In the head of a delivery robot an infrared camera looks straight up at markers on the ceiling, and needs a firm stand behind the screen. The datum is the midpoint between two M5 screws, 58 mm apart sideways, on a steel seat that rises forward at 9 degrees. The camera, 40 g, sits level 124 mm above and 53 mm behind this point; it has two M3 screws 40 mm apart and a plug underneath, 8 mm ahead of its centre. The head's rear cover is also screwed to the part, with M3 screws 48 mm to either side, 38 mm up, on an upright face 10.7 mm ahead of the datum. The back of the screen leans toward it, from 50 mm ahead at seat height to 17 mm at the camera's. Cables come up through the seat, from 15 mm ahead of the datum, and on to the screen. The leads of the camera and of a button in the rear cover must pass through the part to the screen. One robot has one; 1,500 a year.

The part needs three faces at set angles: a foot at 9 degrees, an upright face and a level platform. One strip of 3 mm S235 with two bends gives all three, and those bends set the camera's aim from the seat.

The foot runs forward to a plumb mast, and the platform reaches back from its top. The mast's rear face is where the cover's screws want it. Its front face is then 13.7 mm ahead of the datum, which leaves about 3 mm to the leaning screen at the top.

The mast is 74 mm wide at the foot and narrows to 50 at the camera. Two ears reach out to the cover's screws. The cables from the seat rise ahead of it. An opening 38 mm wide and 82 high passes the leads of the camera and the button, and an 18 mm hole in the platform clears the plug.

The camera and cover screws go into threads tapped in the sheet, so they need no nuts. It is laser cut, bent and zinc plated.

CAD program (build123d, mm):

```python
"""Camera bracket. Forward is +y and up is +z; the datum between the M5 screws lies at (0, -48.7, -5.7)."""

import math
from build123d import *

WALL = 3  # moulded covers
LEAN = 9
ARCH_Y = 42
ARCH = Location((0, ARCH_Y, 0), (LEAN, 0, 0))
ARCH_TOP = 1071
HEAD_SCREW = (29, -4)
HEAD_Y = 45
HEAD_AT = (ARCH * Location((0, HEAD_Y, ARCH_TOP))).position
NECK = Plane(Location(-HEAD_AT) * ARCH)  # tilted like the seat, which lies at height MAST_Z over this plane
WELL_X, WELL_Z, MAST_Y = 48, 32, -38
MARKER_Y = -102
MARKER_Z = 118
MARKER_SCREW_X = 20
SCREEN_T = 5
MAST_Z = ARCH_TOP - WALL + SCREEN_T
SENSOR_T = 3
SIDES = (-1, 1)


def tan(degrees):
    return math.tan(math.radians(degrees))


def both(half):
    """The corners of a right half, followed by their mirror images."""
    return [*half, *[(-p[0], *p[1:]) for p in reversed(half) if p[0]]]


def oblong(w, h, r=0, x=0, y=0):
    return [(x + i * w / 2, y + j * h / 2, r) for i, j in ((1, -1), (1, 1), (-1, 1), (-1, -1))]


def outline(corners, inset=0):
    """The face within anticlockwise corners (u, v, radius), moved in by inset."""
    points, marks = [Vector(*c[:2]) for c in corners], []
    for k, corner in enumerate(corners):
        come, go = (points[k] - points[k - 1]).normalized(), (points[(k + 1) % len(points)] - points[k]).normalized()
        turn = math.atan2(come.cross(go).Z, come.dot(go))
        inward = Vector(0, 0, 1).cross(come + go).normalized()
        tip = points[k] + inward * (inset / math.cos(turn / 2))
        if len(corner) < 3 or not corner[2]:
            marks.append([tip])
            continue
        radius = max(corner[2] - inset * math.copysign(1, turn), 0.5)
        run, rise = radius * abs(math.tan(turn / 2)), math.copysign(radius / math.cos(turn / 2) - radius, turn)
        marks.append([tip - come * run, tip + inward * rise, tip + go * run])
    edges = []
    for last, mark in zip(marks[-1:] + marks, marks):
        if (mark[0] - last[-1]).length > 1e-6:
            edges.append(Edge.make_line(last[-1], mark[0]))
        if len(mark) == 3:
            edges.append(Edge.make_three_point_arc(*mark))
    return Face(Wire(edges))


def prism(plane, corners, start, end, inset=0):
    return Solid.extrude(plane.offset(start) * outline(corners, inset), plane.z_dir * (end - start))


def peg(at, along, d, length, draft=0):
    """A round pin of diameter d at its start, which widens by its draft."""
    plane = Plane(origin=at, z_dir=along)
    return Solid.make_cone(d / 2, d / 2 + length * tan(draft), length, plane) if draft else Solid.make_cylinder(d / 2, length, plane)


def folded(path, t, bend=1):
    """The corners of a bent sheet's section: the metal lies left of the path, and bends have an inner radius of bend times t."""
    points, near, far = [Vector(*p) for p in path], [], []
    ways = [(b - a).normalized() for a, b in zip(points, points[1:])]
    for point, come, go in zip(points, ways[:1] + ways, ways + ways[-1:]):
        turn = math.atan2(come.cross(go).Z, come.dot(go))
        other = point + Vector(0, 0, 1).cross(come + go).normalized() * (t / math.cos(turn / 2))
        radii = (0, 0) if abs(turn) < 1e-9 else sorted((bend * t, bend * t + t), reverse=turn > 0)
        near.append((point.X, point.Y, radii[0]))
        far.append((other.X, other.Y, radii[1]))
    return near + far[::-1]


def cut(*solids):
    add(list(solids), mode=Mode.SUBTRACT)


def keep(solid):
    add(solid, mode=Mode.INTERSECT)


def holes(points, d, plane=Plane.XY, reach=500):
    cut(*[peg(plane.from_local_coords((*p, -reach)), plane.z_dir, d, 2 * reach) for p in points])


def side_view(plane, *point):
    p = plane.from_local_coords(point)
    return p.Y, p.Z


heel, face = side_view(NECK, 0, -14, MAST_Z), MAST_Y + SENSOR_T
knee = (face, heel[1] + (face - heel[0]) * tan(LEAN))
shape = both([(37, -30), (37, WELL_Z - 14), (WELL_X + 6, WELL_Z - 7, 3), (WELL_X + 6, WELL_Z + 7, 3), (32, WELL_Z + 20), (25, MARKER_Z - 14), (25, MARKER_Z + 10)])
with BuildPart() as bracket:
    add(prism(Plane.YZ, folded([heel, knee, (face, MARKER_Z), (MARKER_Y - 16, MARKER_Z)], SENSOR_T), -60, 60))
    keep(prism(Plane.XZ, shape, 0, 150))
    cut(prism(Plane.XZ, oblong(38, 82, 6, 0, 53), -face - 1, -MAST_Y + 1))
    holes([(s * WELL_X, WELL_Z) for s in SIDES], 3, Plane.XZ)
    holes([(s * HEAD_SCREW[0], HEAD_SCREW[1]) for s in SIDES], 5.5, NECK.offset(MAST_Z), 5)
    holes([(s * MARKER_SCREW_X, MARKER_Y) for s in SIDES], 3, Plane.XY.offset(MARKER_Z), 5)
    holes([(0, MARKER_Y + 8)], 18, Plane.XY.offset(MARKER_Z), 5)

result = bracket.part
```
